Eleven pairs of reed chambers in an accordion stand on this piece, which joins their wooden block to the soundboard without leaks at 1.5 kPa. From its centre, the soundboard's holes lie at 19.5 mm pitch, each 10 mm along the row and 20 mm across, with 4 mm corners. The block is 22 mm thick and 217 mm long, and 2.5 mm reed plates stand against both its sides and must be sealed along their lower edges. Two locating cleats, 16 mm across the row and 9 mm along it with 2 mm corners, are centred 116.75 mm out; they rise 9.9 mm from the soundboard, and clamps on them reach 8 mm inward from their centres. A 1 mm leather gasket underneath should be nipped by 0.1 mm. The next row's centre is 40 mm away. The shop builds 300 a year.

Flatness matters most here, because the gasket is nipped by only 0.1 mm. Plywood keeps its shape across 234 mm better than solid wood when the air changes, and it routs cleanly.

The thickness follows from the cleats: 9.9 + 0.1 − 1 = 9 mm. The width is 31 mm. Block and plates take 22 + 5 = 27 mm, so 2 mm is left outside each plate for a bead of wax, and 9 mm remains to a row of the same width.

Eleven holes repeat the soundboard's, with webs of 9.5 mm between them. Each end is forked round its cleat with 0.4 mm of play, which locates the block without pins. Between fork and block, 3.4 mm of bare foot is left for the clamp to press on.

The part in FreeCAD (millimetres):

```python
"""G foot."""

import FreeCAD as App
import Part
from FreeCAD import Vector

PLAY = 0.4  # on each side of a piece that drops into its place
PORT_L = 20
PORT_W = 10
PORT_R = 4
PITCH = 19.5
BASS_PITCH = 21
TONGUES = {
    68: (0.8, 18, 1.2, {"C2": 0.5, "D2": 0.54, "E2": 0.59, "F2": 0.61, "G2": 0.66, "A2": 0.73}),
    46: (0.6, 12, 1.7, {"B2": 0.25, "C3": 0.26, "D3": 0.28, "E3": 0.3, "F3": 0.32, "F#3": 0.33, "G3": 0.34, "A3": 0.37, "B3": 0.41}),
    40: (0.6, 3, 1, {"B3": 0.27, "C4": 0.29, "D4": 0.32, "E4": 0.35, "F4": 0.37}),
    35: (0.6, 0, 1, {"F#4": 0.23, "G4": 0.24, "G#4": 0.26, "A4": 0.27, "B4": 0.31, "C5": 0.33}),
    30: (0.6, 0, 0.7, {"C5": 0.195, "D5": 0.22, "E5": 0.25, "F5": 0.26, "G5": 0.3}),
    25: (0.6, 0, 0.6, {"F#5": 0.14, "A5": 0.165, "B5": 0.185, "C6": 0.2, "D6": 0.225, "E6": 0.255}),
}
WAX_GAP = 1.6
FOOT_T, FOOT_W, FOOT_EAR, FOOT_FORK = 9, 31, 5, 5
CLEAT_L = 16
CLEAT_W = 9
CLEAT_R = 2
G_ROW = "B2/D3 D3/F#3 G3/A3 B3/C4 D4/E4 G4/F#4 B4/A4 D5/C5 G5/E5 B5/F#5 D6/A5"
C_ROW = "E3/G3 G3/B3 C4/D4 E4/F4 G4/A4 C5/B4 E5/D5 G5/F5 C6/A5 E6/B5"
BLOCKS = {
    "G": (PITCH, G_ROW, G_ROW),
    "C": (PITCH, C_ROW, C_ROW),
    "Outer": (BASS_PITCH, "G4/F#4+B4/A4 G2/D2 G4/G4+C5/B4 C2/G2", "D4/D4 G3/D3 E4/D4 C3/G3"),  # G/D and C/G
    "Inner": (BASS_PITCH, "G#4/A4+B4/C5 E2/A2 A4/A4+C5/C5 F2/F2", "E4/E4 E3/A3 F4/F4 F3/F3"),  # E/Am and F/F
}


def row(count, pitch):
    return [(i - (count - 1) / 2) * pitch for i in range(count)]


def stack(chamber):
    """Start, length and notes of each plate on a chamber; a plate has the size that takes both its notes."""
    plates, start = [], 0
    for notes in (plate.split("/") for plate in chamber.split("+")):
        plates.append((start, next(n for n in TONGUES if set(notes) <= set(TONGUES[n][3])), notes))
        start += plates[-1][1] + WAX_GAP
    return plates


def stacks(name):
    """Turn of the face, place along the block and plates of each chamber."""
    pitch, *faces = BLOCKS[name]
    return [(turn, x, stack(chamber)) for turn, face in zip((0, 180), faces) for x, chamber in zip(row(len(face.split()), pitch), face.split())]


def ports(name):
    return [x for turn, x, _ in stacks(name) if not turn]


def foot_length(name):
    return len(ports(name)) * BLOCKS[name][0] + 2 * FOOT_EAR


def block(x, width, length, height):
    return Part.makeBox(width, length, height, Vector(x - width / 2, -length / 2, 0))


def rounded_block(x, width, length, height, radius):
    box = block(x, width, length, height)
    upright = [e for e in box.Edges if abs(e.tangentAt(e.FirstParameter).z) > 0.9]
    return box.makeFillet(radius, upright)


name = "G"
thickness = FOOT_T

cleats = [
    rounded_block(x, CLEAT_W + 2 * PLAY, CLEAT_L + 2 * PLAY, thickness, CLEAT_R)
    for x in row(2, foot_length(name) + CLEAT_W)
]

port_holes = [rounded_block(x, PORT_W, PORT_L, thickness, PORT_R) for x in ports(name)]

foot = block(0, foot_length(name) + 2 * FOOT_FORK, FOOT_W, thickness)
foot = foot.cut(cleats + port_holes)

result = foot
Part.show(result)
```
